Floor plate for a test rover's equipment. Datum: middle axle on the centreline; x rear, y right, in mm.

- It lies on beams 50 wide and 60 high, along y = 0 and across x = −285. The one across parts the other, and a second plate joins them from below.
- M6 bolts: y = 0 at x −370, −330, −240, −200, 20, 260, 470; x = −285 at y ±40, ±85.
- 10 mm dowels, pressed into the beams: (−285, ±62), (−220, ±12). They carry the rear wheels' 580 N m of bending from beam to beam.
- Mast foot, 160 across, at x = −460: four M6 at 56.6 along x and y.
- Controller case, M4 from above: x −330 and −76, y ±164.
- Battery case, M4 from below: x 91 and 491, y ±43 and ±218.
- Shelf straps, M4 from below in pairs 22 apart at y ±230: x 136 and 316 on both sides, 459 left, 392 right. They bring 220 N in all.
- Cables drop past it beyond y = ±50, between x −50 and 65.
- Two a year.

Everything here is a hole pattern in one plane, so a laser-cut plate does it with no folds. I take 4 mm 6061-T6: thick enough to tap M4 for the controller and the straps, whose screws then need no nuts.

The outline follows the load. It is 168 mm wide round the mast foot, 360 under the controller and 480 under the battery case. Between the two cases it narrows to 72 mm, so the cables drop beside the beam.

Windows with 20 mm corners take out weight. The worst section runs along the inner ends of the rear windows, where 155 mm of plate length is left. One row of straps brings 110 N at 185 mm: 20.4 N m on 155 × 4² / 6 = 413 mm³, or 49 MPa. That is far below the 276 MPa proof stress.

The dowel holes are 10.02 mm, so the plate also ties the two beams together. The rear wheels' 580 N m over 60 mm of beam is 9.7 kN on the two dowels at x = −220. Each bears on 10 × 4 mm with 4.8 kN, or 121 MPa, again well below 276. Between the windows 90 − 2 × 10 = 70 mm of width is left there, which 9.7 kN pulls at 35 MPa.

A laser holds neither the size nor the place of these four holes. They are cut at 9 mm, then drilled and reamed to 10.02 in the jig that also guides the beams' holes.

The model, in build123d:

```python
"""Deck."""

import math
from build123d import *

FRONT_X = -570
MIDDLE_X = 0
SIDE_X = (FRONT_X + MIDDLE_X) / 2
PIN_SLIP = 0.02
CLEAR = {3: 3.4, 4: 4.5, 5: 5.5, 6: 6.6}  # ISO 273 medium
BOX_W = 50
FRAME_TOP = 636
NOSE_X = -535
CROSS_BOLTS, SPINE_BOLTS = (-85, -40, 40, 85), (-85, -45, 45, 85)  # from the crossing
CROSSING_DOWEL, CROSS_DOWELS, SPINE_DOWELS = 10, [(-62, 0), (62, 0)], [(65, -12), (65, 12)]  # from the crossing: along each beam, across; they carry the rear wheels' 580 N m from beam to beam
DECK_BOLTS = (20, 260, 470)
DECK_T, DECK_FRONT, DECK_STEP, DECK_REAR, DECK_NARROW, DECK_WIDE = 4, -350, 70, 510, 180, 240
DECK_TOP = FRAME_TOP + DECK_T
STRAP_XS = {s: (136, 316, last) for s, last in ((-1, 459), (1, 392))}  # left, right; the last on the right stands ahead of the power unit's buttons
STRAP_Y = 245
STRAP_SCREW_IN = 15
STRAP_SCREW_X = 11
FOOT_H = 10
FOOT_IN = 16
CONTROL = dict(at=(-203, 0, DECK_TOP + FOOT_H), size=(286, 360, 182), skirt=54)
POWER = dict(at=(291, 0, DECK_TOP + FOOT_H), size=(432, 468, 94), skirt=18)
MAST_X = -460
MAST_BASE_R = 80
MAST_SQUARE = 80
MAST_BOLT = MAST_SQUARE / math.sqrt(2)
LOW = (Align.CENTER, Align.CENTER, Align.MIN)
UP = (0, 0, 1)


def polar(r, angle, z=0):
    return (r * math.cos(math.radians(angle)), r * math.sin(math.radians(angle)), z)


def circle_of(d, count, z=0, start=0):
    return [polar(d / 2, start + 360 * k / count, z) for k in range(count)]


def corners(size, z=0, at=(0, 0)):
    return [(at[0] + i * size[0] / 2, at[1] + j * size[1] / 2, z) for i in (-1, 1) for j in (-1, 1)]


def facing(point, way):
    return Plane(origin=point, z_dir=way).location


def rods(points, way, d, length, mode=Mode.ADD):
    with Locations(*[facing(p, way) for p in points]):
        Cylinder(d / 2, length, align=LOW, mode=mode)


def drill(points, way, d, depth):
    rods(points, way, d, depth, Mode.SUBTRACT)


def block(x, y, z, mode=Mode.ADD, radius=0):
    """A block between two x, two y and two z, with upright edges of that radius."""
    with BuildSketch(Plane.XY.offset(z[0])) as plan:
        with Locations((sum(x) / 2, sum(y) / 2)):
            RectangleRounded(x[1] - x[0], y[1] - y[0], radius) if radius else Rectangle(x[1] - x[0], y[1] - y[0])
    extrude(plan.sketch, z[1] - z[0], mode=mode)


def outline(points, plane=Plane.XY):
    """A closed sketch through corners (u, v); a third number is a radius on that corner."""
    if sum(a[0] * b[1] - a[1] * b[0] for a, b in zip(points, points[1:] + points[:1])) < 0:
        points = points[::-1]
    with BuildSketch(plane) as plan:
        Polygon(*[p[:2] for p in points], align=None)
        for p in points:
            if len(p) > 2:
                fillet(plan.vertices().sort_by_distance((*p[:2], 0))[0], p[2])
    return plan.sketch


CROSSING_BOLTS = [(SIDE_X, y) for y in CROSS_BOLTS] + [(SIDE_X + x, 0) for x in SPINE_BOLTS]
CROSSING_DOWELS = [(SIDE_X - y, x) for x, y in CROSS_DOWELS] + [(SIDE_X + x, y) for x, y in SPINE_DOWELS]
MAST_BOLTS = [(MAST_X + x, y) for x, y, _ in circle_of(2 * MAST_BOLT, 4)]


def feet(case, z=0, at=None):
    """The power case also stands beside the spine, so that its end walls carry the deck's edges."""
    length, width, _ = case["size"]
    spans = [width - 2 * FOOT_IN] + [BOX_W + 36] * (case is POWER)
    return [p for span in spans for p in corners((length - 2 * FOOT_IN, span), z, at or case["at"])]


STRAP_SCREWS = [(x + k * STRAP_SCREW_X, s * (STRAP_Y - STRAP_SCREW_IN)) for s in (-1, 1) for x in STRAP_XS[s] for k in (-1, 1)]

half = [(NOSE_X - 8, 40, 10), (MAST_X - 30, MAST_BASE_R + 4, 20), (DECK_FRONT, MAST_BASE_R + 4, 15), (DECK_FRONT, DECK_NARROW, 8), (-56, DECK_NARROW, 8),
        (-56, 36, 15), (DECK_STEP, 36, 15), (DECK_STEP, DECK_WIDE, 8), (DECK_REAR, DECK_WIDE, 8)]
with BuildPart() as deck:
    extrude(outline(half + [(x, -y, r) for x, y, r in half[::-1]]), DECK_T)
    for xs, reach in (((-245, -105), 145), ((125, 285), 200), ((335, 460), 200)):  # windows
        for ys in ((45, reach), (-reach, -45)):
            block(xs, ys, (0, DECK_T), Mode.SUBTRACT, 20)
    drill([(x, y, 0) for x, y in CROSSING_BOLTS + MAST_BOLTS + [(x, 0) for x in DECK_BOLTS]], UP, CLEAR[6], DECK_T)
    drill([(x, y, 0) for x, y in CROSSING_DOWELS], UP, CROSSING_DOWEL + PIN_SLIP, DECK_T)
    drill(feet(CONTROL) + [(x, y, 0) for x, y in STRAP_SCREWS], UP, 4, DECK_T)
    drill(feet(POWER), UP, CLEAR[4], DECK_T)

result = deck.part
```
